- Hangs under the end of a removable cargo tray and rests it on a bolt in the vehicle's hull.
- Datum: the tray's underside.
- Above: a cross tube 20 mm square runs directly under the tray. The lug lies against its outer face.
- Below: an M8 bolt points along the vehicle, its axis 77.5 mm down. Its flanged head is 18 mm across, and it clamps the lug against a boss 17.9 mm across. Until then 0.5 mm is free between lug and boss, at both ends of the tray.
- Two people lower the tray on to six such bolts at once, without seeing them. The bolts stay in place, one turn loose.
- Tray and stores weigh 1,750 N together; allow three times one lug's share.
- Outdoor use. 120 a year.

Since the bolts stay in, the lug has to be open below: a fork that drops over the bolt and is then clamped. It is laser-cut from 5 mm S235, 40 mm wide and 94 mm long, with no bending or drilling; a 45-degree cutter then bevels its lower end.

The slot is 9 mm wide, and its crown lies 73.5 mm down, exactly on top of the 8 mm bolt. The weight therefore rests on the bolt's shank and not on friction. One lug's share in a jolt is 3 x 1,750 / 6 = 875 N, or 22 MPa between bolt and plate.

At the bottom the slot opens at 45 degrees to 19 mm, so the fork finds a bolt that is 5 mm to one side. Along the vehicle, with the gap of 0.5 mm and the boss's own chamfer of 0.5 mm, a square edge would land on a boss once the tray is more than 1 mm out, which is too little for people who can't see the bolts. The lower edge and the 45-degree mouth therefore have a bevel of 2 x 2 mm on both faces. It raises that to 0.5 + 0.5 + 2 = 3 mm, leads the other face past the bolt's head, and leaves 1 mm of the edge flat. The tray's two middle lugs come down beside such bosses too, so I ask their designer for the same bevel of 2 x 2 mm; without it the tray still catches there at 1 mm. The lower corners are rounded to 5 mm for the hands that carry the tray. Against lifting only the clamped bolt holds, so the bolts must be tightened before driving.

The model, in CadQuery:

```python
"""End tray lug, drawn flat: Y points up, the tray's underside is at Y = 0, and the cross tube's outer face at Z = 0."""

import cadquery as cq

M8_CLEAR = 9
RIM_Z = 470
END_BOSS = (160, 425)
THIN = 1.5
GASKET_FITTED = 5
LID_Z = RIM_Z + GASKET_FITTED
TRAY_LUG_W = 40
TRAY_LUG_T = 5
FORK_L = 16
FORK_MOUTH = 19
FORK_BEVEL = 2  # leads the fork in between boss and bolt head
RIM_TUBE = 20
BUFFER_H = 6
TRAY_Z = LID_Z + THIN + BUFFER_H + RIM_TUBE
bolt_z = END_BOSS[1]

seat = TRAY_Z - bolt_z + (M8_CLEAR - 8) / 2
bottom = -seat - FORK_L
lead_in_top = bottom + (FORK_MOUTH - M8_CLEAR) / 2
lug = (
    cq.Workplane("XY")
    .moveTo(-TRAY_LUG_W / 2, 0)
    .lineTo(-TRAY_LUG_W / 2, bottom)
    .lineTo(-FORK_MOUTH / 2, bottom)
    .lineTo(-M8_CLEAR / 2, lead_in_top)  # lead-in
    .lineTo(-M8_CLEAR / 2, -seat)
    .threePointArc((0, -seat + M8_CLEAR / 2), (M8_CLEAR / 2, -seat))
    .lineTo(M8_CLEAR / 2, lead_in_top)
    .lineTo(FORK_MOUTH / 2, bottom)
    .lineTo(TRAY_LUG_W / 2, bottom)
    .lineTo(TRAY_LUG_W / 2, 0)
    .close()
    .extrude(TRAY_LUG_T)
)
lug = (
    lug.faces("|Z")
    .edges()
    .filter(lambda edge: edge.Center().y < -seat - FORK_L / 2)
    .chamfer(FORK_BEVEL)  # lower edge and mouth, on both faces
)
# the lower corners are rounded last, or the bevel would run on up the sides
outline = (
    cq.Workplane("XY")
    .rect(TRAY_LUG_W, 2 * (seat + FORK_L))
    .extrude(TRAY_LUG_T)
    .edges("|Z")
    .fillet(5)
)

result = lug.intersect(outline)
```
